Six servo leads enter a small dragged housing and plug into a board. Design the half that they enter, which must also take the strain when someone pulls on them.

Datum: the joint with the other half, on the axis; x points into this half, z up.

- The other half is 32 mm across and sends a spigot in here, 30.2 mm across and 4 mm long.
- The board, 1.6 mm thick with its underside at z = -5.4, is 25.5 mm wide up to x = 8, then 19 mm wide to x = 13.
- The plugs reach x = 11.6 and fill 16 x 8 mm round the axis.
- The leads form a 7.2 mm bundle on the axis. A cable tie round it is 9.2 mm across; its head reaches 8.1 mm from the axis and is 4.7 mm long.
- Leads are up to 2.7 mm thick, with plugs already on.
- 10 N pull on the bundle.
- Room: 40 mm across, to x = 30.
- Ten yearly; tape holds the joint.

The strain relief shapes this half. The bundle leaves through a 7.8 mm mouth, too small for the tie behind it. The tie's head bears on a flat seat 17 mm across, wide enough for it at any angle round the bundle. The end wall is 2.6 mm thick round the mouth, where the pull lands, and thins under the dome to about 1.2 mm at the seat's rim.

The plugs are too big for the mouth. A 3 mm slit from mouth to rim lets each lead, at most 2.7 mm thick, be laid in sideways, and the tie then keeps the bundle together. The mouth's edges are rounded by 0.5 mm to spare the insulation. Left sharp, the slit's edges would rub the leads as they are drawn in and where they rest. A bevel of about 0.3 mm therefore runs along the outer edges from rim to mouth, and the corners between slit and mouth are cut off at 45 degrees. The inner edges and the slit's two corners at the rim print sharp, and are broken by 0.3 mm with abrasive paper before the leads are laid in.

At the joint a socket 30.5 mm across and 4.4 mm deep takes the spigot. It leaves a wall of 0.75 mm, which the tape supports. Behind it, short rails guide the board's wide part in flared grooves that close at x = 8.2.

Resin printing, rim down, makes the seat, slit and grooves in one piece without tooling for ten a year.

The part in CadQuery (millimetres):

```python
"""Capsule cap. The joint is at x = 0 and this half lies toward -x, so the brief's x is -x here; z is up in both."""

import cadquery as cq

CAPSULE_D, CAPSULE_L, CAPSULE_END_R, CAPSULE_WALL = 32, 49, 13, 1.6
SPIGOT_L, SPIGOT_WALL, SPIGOT_PLAY = 4, 0.7, 0.15
LEAD_HOLE, MOUTH_R = 7.8, 0.5
LEAD_SLIT, LEAD_SLIT_TURN = 3, -65  # open to the rims, so that cables are laid in with their plugs on
SLIT_BEVEL = 0.4  # depth below the wall's crest; the slit's edges lie a little lower, and lose about 0.3
RAIL_Y, RAIL_H, RAIL_PLAY, RAIL_FLARE, RAIL_FLARE_L = 11.5, 5.4, 0.2, 1, 2  # guides for the board
BOARD_T = 1.6
WING_L, WING_SPAN = 16, 25.5  # the wings run in the capsule's rails
TIE_T = 1
TIE_HEAD = (4.7, 5, 3.6)
TIE_SEAT_X, TIE_SEAT_D = CAPSULE_WALL + TIE_T - CAPSULE_L / 2, 17
PITCH = 2.54
BOARD_Z = -1.5 * PITCH - BOARD_T

radius, inner = CAPSULE_D / 2, CAPSULE_D / 2 - CAPSULE_WALL
rail_from = SPIGOT_L + 2 * RAIL_PLAY
gap = BOARD_T / 2 + RAIL_PLAY
groove = [(-rail_from, gap + RAIL_FLARE), (-(rail_from + RAIL_FLARE_L), gap), (-(WING_L / 2 + RAIL_PLAY), gap)]

rails = (
    cq.Workplane("YZ", origin=(-rail_from, 0, 0))
    .pushPoints([(k * (RAIL_Y + radius / 2), BOARD_Z + BOARD_T / 2) for k in (-1, 1)])
    .rect(radius, RAIL_H)
    .extrude(-(WING_L / 2 + 2 - rail_from))
)
tie_seat = cq.Workplane("YZ", origin=(TIE_SEAT_X, 0, 0))
room = (
    cq.Workplane("YZ")
    .circle(inner)
    .extrude(-(CAPSULE_L / 2 - CAPSULE_WALL))
    .edges("<X")
    .fillet(CAPSULE_END_R - CAPSULE_WALL)
    .cut(rails)
    .cut(tie_seat.rect(CAPSULE_D, CAPSULE_D).extrude(-(CAPSULE_WALL + TIE_T)))  # seat of the cable tie
    .union(
        cq.Workplane("YZ", origin=(TIE_SEAT_X, 0, 0)).circle(TIE_SEAT_D / 2).extrude(TIE_HEAD[0])
    )  # room for the tie's head
)

corner = (LEAD_HOLE + LEAD_SLIT) / 2
dome_x = CAPSULE_END_R - CAPSULE_L / 2
# V along the slit's outer edges, drawn with the slit toward +y: straight to the dome, then round it to the mouth
vee_y = radius - SLIT_BEVEL - LEAD_SLIT / 2
vee = [(vee_y, 0), (vee_y + LEAD_SLIT, -LEAD_SLIT), (vee_y + LEAD_SLIT, LEAD_SLIT)]
bevel = (
    cq.Workplane("YZ", origin=(dome_x, 0, 0))
    .polyline(vee)
    .close()
    .extrude(CAPSULE_L)
    .union(
        cq.Workplane("YZ", origin=(dome_x, 0, 0))
        .polyline(vee)
        .close()
        .revolve(90, (radius - CAPSULE_END_R, 0, 0), (radius - CAPSULE_END_R, 1, 0))
    )
)

# slit from the cable's opening to the rim
slit = (
    cq.Workplane("YZ")
    .center(radius, 0)
    .rect(CAPSULE_D, LEAD_SLIT)
    .extrude(CAPSULE_L, both=True)
)
# cuts off the corners between slit and mouth
slit_corners = (
    cq.Workplane("YZ")
    .polyline([(corner, 0), (corner / 2, corner / 2), (corner / 2, -corner / 2)])
    .close()
    .extrude(CAPSULE_L, both=True)
)

# grooves in the rails: flared at their mouths, closed at their far ends
grooves = (
    cq.Workplane("XZ", origin=(0, 0, BOARD_Z + BOARD_T / 2))
    .polyline(groove + [(x, -z) for x, z in groove[::-1]])
    .close()
    .extrude(WING_SPAN / 2 + RAIL_PLAY, both=True)
)

mouth = LEAD_HOLE / 2 + MOUTH_R
half = (
    cq.Workplane("YZ")
    .circle(radius)
    .extrude(-CAPSULE_L / 2)
    .edges("<X")
    .fillet(CAPSULE_END_R)
    .cut(cq.Workplane("YZ").circle(inner + SPIGOT_WALL + SPIGOT_PLAY).extrude(-rail_from))
    .cut(room)
    .cut(grooves)
    .cut(cq.Workplane("YZ").circle(LEAD_HOLE / 2).extrude(-CAPSULE_L))
    .edges(
        cq.selectors.BoxSelector(
            (-CAPSULE_L / 2 - 1, -mouth, -mouth), (TIE_SEAT_X + 1, mouth, mouth), boundingbox=True
        )
    )
    .edges("not |X")
    .fillet(MOUTH_R)  # rounds the mouth only: the slit, cut next, has its own bevels
)
for tool in (slit, slit_corners, bevel):  # the inner edges and the corners at the rim are broken with abrasive paper
    half = half.cut(tool.rotate((0, 0, 0), (1, 0, 0), LEAD_SLIT_TURN))

result = half
```
